- Front frame of a fold-down screen 16 mm thick; it closes the back shell and frames picture and menu keys.
- Datums: hinge axis (y up the screen, z toward the user, middle of the thickness at z = 0), centre line (x).
- Back shell, inside: x = ±211.1, y = -1.8 to 337.8. M3 screws enter at z = 0: from the top at x = ±60 and ±180, from below at x = 0 and ±110.
- Cover glass: 416 x 254, centred at y = 183, front at z = 6. Picture about 382 x 215.
- Menu keys: a row from x = -44 to 46 at y = 26, on a strip 160 x 30.
- Hinge posts, 2.5 thick, at x = ±171, come through from the front near the axis as the screen turns.
- Lid switch: when the screen is shut, the front presses its plunger, 3.5 across, at x = 192, y = 22.
- Front limit: z = 8.
- Load: touch on the menu keys, wiping.
- 2,000 a year.

The bezel is a shallow tray that goes into the back shell with 0.3 mm to spare all round, 421.6 x 339 mm over its flanges. As it only frames, closes and presses a small switch, for which the sheet is left whole, 1 mm DC01 will do, laser-cut, bent and powder-coated.

The window is 404 x 238 mm. It leaves about 11 mm round the picture, and still covers the glass by 6 mm at the sides and 8 mm above and below. That rim takes a foam strip, with 1 mm between sheet and glass.

The menu opening is a leaning field 137 x 17 mm, smaller than the strip, which is stuck behind it.

The flanges reach 13 mm back, past the screw line, and have 4.2 mm holes for seven M3 clinch nuts. All screws then go in at the edges and the front stays plain.

At the hinges the lower flange stops at x = ±135, and a flat lip continues to hide them. Slits 4.5 mm wide, up to y = 16, let the posts through with 1 mm a side.

CAD program (CadQuery, mm):

```python
"""Bezel."""

import math

import cadquery as cq

CLINCH_M3 = 4.2
NEST = 0.3  # a side, between coated sheet pieces that go into each other
SKIN_T, SKIN_R, SHEET_T = 1.2, 1.8, 1  # the back shell's sheet and its inside bend radius; the bezel's sheet
LID_T = 16
LID_X = 212.3
LID_Y = (-3, 339)
NOTCH_X, NOTCH_Y, SLIT_W, SLIT_Y, LID_FOOT_X = 197, 10, 4.5, 16, 135
SCREEN_Y = 183
SCREEN = (404, 238)
MENU_Y = 26
MENU_SIZE = (137, 17, 9)
BEZEL_Y = (LID_Y[0] + SKIN_T + NEST, LID_Y[1] - SKIN_T - NEST)
CAP_SCREWS = (-180, -60, 60, 180)
FOOT_SCREWS = (-110, 0, 110)
LID_SCREW_Z = 0
HINGE_X = 171
SIDES = (1, -1)


def flange(a, b, face, to, t, r):
    """A square bend of inside radius r on the edge a to b of a plate that lies to its left; from the plate's outer face down to z = to."""
    along, reach = cq.Vector(*b) - cq.Vector(*a), t + r
    mid = math.sqrt(0.5)
    plane = cq.Plane(origin=(*a, face), xDir=along.cross(cq.Vector(0, 0, 1)), normal=along * -1)
    return (
        cq.Workplane(plane)
        .moveTo(0, 0)
        .threePointArc((reach * mid, reach * mid - reach), (reach, -reach))
        .lineTo(reach, to - face)
        .lineTo(r, to - face)
        .lineTo(r, -reach)
        .threePointArc((r * mid, r * mid - reach), (0, -t))
        .close()
        .extrude(-along.Length)
    )


def lid_shell(x, y0, y1, face, to, t, r):
    """A shallow tray, notched at its lower corners."""
    x, y0, y1 = x - t - r, y0 + t + r, y1 - t - r
    shell = (
        cq.Workplane("XY", origin=(0, 0, face))
        .polyline([
            (-NOTCH_X, y0), (NOTCH_X, y0), (NOTCH_X, NOTCH_Y), (x, NOTCH_Y),
            (x, y1), (-x, y1), (-x, NOTCH_Y), (-NOTCH_X, NOTCH_Y),
        ])
        .close()
        .extrude(-t)
    )
    for a, b in [((-LID_FOOT_X, y0), (LID_FOOT_X, y0)), ((x, NOTCH_Y), (x, y1)), ((x, y1), (-x, y1)), ((-x, y1), (-x, NOTCH_Y))]:
        shell = shell.union(flange(a, b, face, to, t, r))
    return shell


def lid_screw_holes(y, xs, d):
    return (
        cq.Workplane("XZ", origin=(0, y, 0))
        .pushPoints([(x, LID_SCREW_Z) for x in xs])
        .circle(d / 2)
        .extrude(3, both=True)
    )


bezel = lid_shell(LID_X - SKIN_T - NEST, *BEZEL_Y, LID_T / 2, SKIN_T + SKIN_R - LID_T / 2, SHEET_T, SHEET_T)

# beside the foot's flange, a lip hides each hinge
lip_x0 = LID_FOOT_X + SHEET_T
for s in SIDES:
    lip = (
        cq.Workplane("XY", origin=(s * (lip_x0 + NOTCH_X) / 2, (LID_Y[0] + NOTCH_Y) / 2, LID_T / 2))
        .rect(NOTCH_X - lip_x0, NOTCH_Y - LID_Y[0])
        .extrude(-SHEET_T)
        .edges("|Z")
        .fillet(0.5)
    )
    bezel = bezel.union(lip)

screen = (
    cq.Workplane("XY", origin=(0, SCREEN_Y, LID_T / 2))
    .rect(*SCREEN)
    .extrude(-SHEET_T)
    .edges("|Z")
    .fillet(1)
)

# The leaning field of the styling: length, height and lean.
w, h, lean = (size / 2 for size in MENU_SIZE)
menu = (
    cq.Workplane("XY", origin=(0, MENU_Y, LID_T / 2))
    .polyline([(-w - lean, -h), (w - lean, -h), (w + lean, h), (-w + lean, h)])
    .close()
    .extrude(-SHEET_T)
    .edges("|Z")
    .fillet(1.5)
)

slits = (
    cq.Workplane("XY", origin=(0, 0, LID_T / 2))
    .pushPoints([(s * HINGE_X, 0) for s in SIDES])
    .slot2D(2 * SLIT_Y, SLIT_W, 90)
    .extrude(-SHEET_T)
)

bezel = (
    bezel.cut(screen)
    .cut(menu)
    .cut(slits)
    .cut(lid_screw_holes(LID_Y[1], CAP_SCREWS, CLINCH_M3))
    .cut(lid_screw_holes(LID_Y[0], FOOT_SCREWS, CLINCH_M3))
)

result = bezel
```
